This platform rises 60 mm on three lead screws and carries a turning ring with a 300 kg load. Positions (x, y) are in mm from the turning axis.

- Nuts: 36 mm bodies from below at radius 192, angles 90, 210 and 330 degrees, four M6 each on 47. They need sideways float. One nut takes up to 3.1 kN.
- Ring: 258 across, 196 bore, eight M8 on 222, two 8 mm dowels at 90 and 270 degrees; needs a flat seat.
- Guide shafts: 20 mm, ends tapped M8, from below at (±105, -72) and (±105, 168).
- Gearbox below: 50 pilot at (-65.8, -180.9), four M5 on 70.
- M8x1 sensor at (0, -145). A camera 50 wide stands on the axis.
- Switches at x 201, y -126 sense its edge at 1 mm.
- Washers of 34 must pass down at (±180, -160) and (±180, 204).
- 500 a year.

Nuts, guides, gearbox and ring must agree in position, so I put them all in one plate. The nut bores, the guide and gearbox seats and the ring's dowel holes are bored from below in one set-up; the ring's face is on top, and is milled in a second. The blank is laser-cut from 15 mm S235.

The load travels from the ring's bolts at radius 111 to a nut at 192. That is 3.1 kN × 81 mm = 251 N m. Even a strip only 100 mm wide, and 14.5 mm thick under the ring, would see 72 MPa.

The nut bores are 36.4 mm, which lets each nut settle on its screw before it is tightened. The guide shafts do the locating, in 20.04 mm seats 4 mm deep, and are drawn up by countersunk M8 screws, two of which lie under the ring. A 262 mm face, milled 0.5 mm deep, gives the ring a flat seat. The 150 mm bore leaves the camera free.

The outline is 400 mm wide. A straight edge at x 200 trips the switches, a tongue at the front holds the gearbox, and the corners are cut back so the four washers pass.

The model, in CadQuery:

```python
"""Carriage."""

import math
import cadquery as cq


def polar(radius, angle, centre=(0, 0)):
    return (centre[0] + radius * math.cos(math.radians(angle)), centre[1] + radius * math.sin(math.radians(angle)))


def bolt_circle(diameter, count, start=0, centre=(0, 0)):
    return [polar(diameter / 2, start + 360 * k / count, centre) for k in range(count)]


def pair(u, v):
    return [(-u, v), (u, v)]


def shifted(spots, centre):
    return [(centre[0] + u, centre[1] + v) for u, v in spots]


CLEAR = {3: 3.4, 4: 4.5, 5: 5.5, 6: 6.6, 8: 9.0, 12: 13.5}
SINK = {3: 6.8, 8: 18, 12: 27}  # for ISO 10642 heads
LEAD_IN = 0.5
PILOT_D = 50
FLANGE_SCREWS = bolt_circle(70, 4, 45)
LIFT_X = 200
SCREW_ANGLES = (330, 90, 210)
SCREWS = [polar(192, a) for a in SCREW_ANGLES]
NUT_D = 36
NUT_FLOAT = 0.4
NUT_SCREWS = bolt_circle(47, 4, 45)
GUIDES, GUIDE_D, GUIDE_SINK = pair(105, -72) + pair(105, 168), 20, 4
CARRIAGE_T = 15
CARRIAGE_BORE = 150
SLEW_SEAT_D, SLEW_SEAT = 262, 0.5  # milled flat for the slewing ring
MODULE = 2.5
RING_TEETH = 132
PINION_TEETH = 22
PINION_ANGLE = 250
PINION = polar(MODULE * (RING_TEETH + PINION_TEETH) / 2, PINION_ANGLE)
SLEW_SCREWS, SLEW_DOWELS = bolt_circle(222, 8, 22.5), bolt_circle(222, 2, 90)
HOME_R, HOME_ANGLE = 145, 270
HOME_SENSOR = polar(HOME_R, HOME_ANGLE)

DOWEL_D = 8
NUT_HOLES = [polar(math.hypot(*s), a + math.degrees(math.atan2(s[1], s[0])), c) for c, a in zip(SCREWS, SCREW_ANGLES) for s in NUT_SCREWS]
TURN_SCREWS, TURN_SINK = shifted(FLANGE_SCREWS, PINION), (9.5, 5.5)
CARRIAGE_BORES = [(SCREWS, NUT_D + NUT_FLOAT), ([PINION], PILOT_D)]
GUIDE_SEAT = GUIDE_D + 0.04

top = cq.Workplane("XY", origin=(0, 0, CARRIAGE_T))
# looks down, with x as it is and y turned round
underside = cq.Workplane(cq.Plane((0, 0, 0), (1, 0, 0), (0, 0, -1)))
corners = [(LIFT_X, -138, 5), (LIFT_X, -55, 30), (135, 192, 25), (35, 224, 20), (-35, 224, 20), (-135, 192, 25), (-LIFT_X, -55, 30), (-LIFT_X, -135, 15), (-148, -135, 20), (-98, -215, 12), (-28, -215, 15), (30, -150, 40)]

part = cq.Workplane("XY").polyline([c[:2] for c in corners]).close().extrude(CARRIAGE_T)
for u, v, radius in corners:
    part = part.edges("|Z").edges(cq.selectors.NearestToPointSelector((u, v, CARRIAGE_T / 2))).fillet(radius)

# guide seats, with a lead-in at their mouths
part = (
    part.copyWorkplane(underside)
    .pushPoints([(x, -y) for x, y in GUIDES])
    .circle(GUIDE_SEAT / 2)
    .cutBlind(-GUIDE_SINK)
    .faces("<Z")
    .edges()
    .filter(lambda e: e.geomType() == "CIRCLE" and abs(e.radius() - GUIDE_SEAT / 2) < 1e-4)
    .chamfer(LEAD_IN)
)

part = part.copyWorkplane(top).circle(CARRIAGE_BORE / 2).cutBlind(-CARRIAGE_T)
part = part.copyWorkplane(top).circle(SLEW_SEAT_D / 2).cutBlind(-SLEW_SEAT)

for spots, diameter in CARRIAGE_BORES:
    part = (
        part.copyWorkplane(underside)
        .pushPoints([(x, -y) for x, y in spots])
        .cskHole(diameter, diameter + 2 * LEAD_IN, 90)
    )

part = part.copyWorkplane(top).pushPoints(GUIDES).cskHole(CLEAR[8], SINK[8] + 2 * SLEW_SEAT, 90)
part = part.copyWorkplane(top).pushPoints(NUT_HOLES).hole(CLEAR[6])
part = part.copyWorkplane(top).pushPoints(TURN_SCREWS).cboreHole(CLEAR[5], *TURN_SINK)
part = part.copyWorkplane(top).pushPoints(SLEW_SCREWS + [HOME_SENSOR]).hole(8)
part = part.copyWorkplane(top).pushPoints(SLEW_DOWELS).cskHole(DOWEL_D, DOWEL_D + 2 * (LEAD_IN + SLEW_SEAT), 90)

result = part
```
